Input shaft of a screw jack, driven at either end and able to drive a second jack from the other. Distances are from its middle.

- Wheel: bronze, 30 teeth, throated, axial module 2.15, 20°, 71 mm outside, 45 mm away and square. Ratio 30:1, right hand, 0.2 mm backlash. It must not drive the shaft at rest.
- Bearings: 6205, 25 mm bore, 15 wide, inner faces at 46.5 mm. They take thrust both ways.
- Seals for a 25 mm shaft rub between 64 and 71 mm. The bearings slide on over those places.
- Couplings from 77 to 114.5 mm: 18 k6, 6 mm key to DIN 6885, M6 end thread.
- Loads: 20 Nm; from the wheel 2.6 kN along and 1.2 kN across; 380 N sideways at mid-coupling.
- Up to 1,500 rpm, greased.
- The shop cannot grind threads.
- 1,500 a year.

The flanks need a hard skin, but quenching would distort a thread that cannot be ground afterwards. So the shaft is turned from 42CrMo4 and nitrided, its seats are ground and its flanks polished.

One start on a 25.5 mm pitch diameter gives a lead angle of 4.8°, below the 7° or so of greased friction, so the wheel cannot drive it. The wheel's tips reach past the worm's tip line over about 35 mm, so the thread is 40 mm long. Necks of 20 mm, just under the 20.2 root, let the threading tool run out. Over the 108 mm between bearings, 1.2 kN bends a 20 mm shaft by about 0.02 mm, small beside the backlash.

Shoulders of 31 mm pass thrust to the bearings. The seal tracks are 24.93 mm, so the bearings slip over them. Undercuts 2 mm wide free the grinding wheel. Beside the keyway, 20 Nm gives about 35 MPa.

The part in build123d (millimetres):

```python
"""Worm shaft. Along Z, with the keyways toward -X."""

from math import pi, radians, tan
from build123d import *

MODULE, TEETH, PRESSURE_ANGLE, BACKLASH = 2.15, 30, 20, 0.2  # the lead angle is 4.8 degrees, so it locks itself at rest
CENTRES, TIP_ROOM = 45, 0.5
WHEEL_D = MODULE * TEETH
WORM_D = 2 * CENTRES - WHEEL_D
WORM_TIP, WORM_ROOT, WORM_LEAD = WORM_D + 2 * MODULE, WORM_D - 2 * (MODULE + TIP_ROOM), pi * MODULE
WORM_GAP = round(WORM_LEAD / 2 + BACKLASH - (WORM_D - WORM_ROOT) * tan(radians(PRESSURE_ANGLE)), 2)  # width of the groove's floor
WORM_L = 40
BALL_BORE = 25
BALL_W = 15
JOURNAL_D = BALL_BORE + 0.007
BALL_AT = 46.5  # inner face, from the middle
TRACK_D = BALL_BORE - 0.07  # within the seal's 25 h11 (DIN 3760); the bearing slips over the lip's track
LEAD_IN = 2.5  # for the seals' lips: so long, and so much off the diameter
BREAK = 0.5  # broken edges
END_D, END_L, END_CHAMFER, JOURNAL_END = 18, 37.5, 1, 77  # keyed shaft 18 k6
SHAFT_END = JOURNAL_END + END_L
NECK_D, SHOULDER_D, SHOULDER_AT = 20, 31, 40
NECK_FROM, NECK_TO = (WORM_L + WORM_TIP - NECK_D) / 2, SHOULDER_AT - (SHOULDER_D - NECK_D) / 2
UNDERCUT, UNDERCUT_W = 0.6, 2  # run-out for the grinding wheel, off the diameter
END_TAP, END_TAP_L, END_DRILL_L, END_SINK = 6, 16, 21, 10  # DIN 332 D M6
KEY_W, KEY_L, KEYWAY_DEPTH = 6, 32, 3.5  # DIN 6885 A
KEYWAY_W = KEY_W - 0.025  # P9
KEY_AT = JOURNAL_END + END_L / 2


def section(*points):
    """The half section of a turned shape, from points (diameter, z)."""
    return Face(Wire.make_polygon([(d / 2, 0, z) for d, z in points]))


def undercut(d, z):
    return [(d - UNDERCUT, z), (d - UNDERCUT, z + UNDERCUT_W), (d, z + UNDERCUT_W)]


def both_ends(half):
    """An outline and its mirror image about z = 0."""
    return half + [(d, -z) for d, z in reversed(half)]


def helical_groove(floor_d, mouth_d, floor_w, angle, lead, start, turns):
    """Turns of a right-hand thread groove about Z; the first begins on +X at z = start."""
    mouth_w = floor_w + abs(mouth_d - floor_d) * tan(radians(angle / 2))
    groove = section(*both_ends([(floor_d, floor_w / 2), (mouth_d, mouth_w / 2)]))
    turn = Solid.sweep(groove, Edge.make_helix(lead, lead, floor_d / 2), is_frenet=True)
    return [Pos(Z=start + k * lead) * turn for k in range(turns)]


turns = 2 * int(NECK_FROM / WORM_LEAD + 1) + 1
thread = helical_groove(WORM_ROOT, WORM_TIP + 1, WORM_GAP, 2 * PRESSURE_ANGLE, WORM_LEAD, -turns / 2 * WORM_LEAD, turns)
with BuildPart() as shaft:
    revolve(section(*both_ends([
        (WORM_TIP, WORM_L / 2), (NECK_D, NECK_FROM), (NECK_D, NECK_TO), (SHOULDER_D, SHOULDER_AT), (SHOULDER_D, BALL_AT),
        *undercut(JOURNAL_D, BALL_AT), (JOURNAL_D, BALL_AT + BALL_W), (TRACK_D, BALL_AT + BALL_W + BREAK),
        (TRACK_D, JOURNAL_END - LEAD_IN), (TRACK_D - LEAD_IN, JOURNAL_END),
        *undercut(END_D, JOURNAL_END), (END_D, SHAFT_END - END_CHAMFER), (END_D - 2 * END_CHAMFER, SHAFT_END), (0, SHAFT_END)])))
    add(thread, mode=Mode.SUBTRACT)
    with Locations(Plane.XY.offset(SHAFT_END), Plane.YX.offset(SHAFT_END)):
        CounterSinkHole(END_TAP / 2, END_SINK / 2, END_TAP_L, 60)
        Hole((END_TAP - 1) / 2, END_DRILL_L)
    with BuildSketch(Plane.YZ.offset(KEYWAY_DEPTH - END_D / 2)):
        with GridLocations(0, 2 * KEY_AT, 1, 2):
            SlotOverall(KEY_L, KEYWAY_W, rotation=90)
    extrude(amount=-KEY_W, mode=Mode.SUBTRACT)

result = shaft.part
```
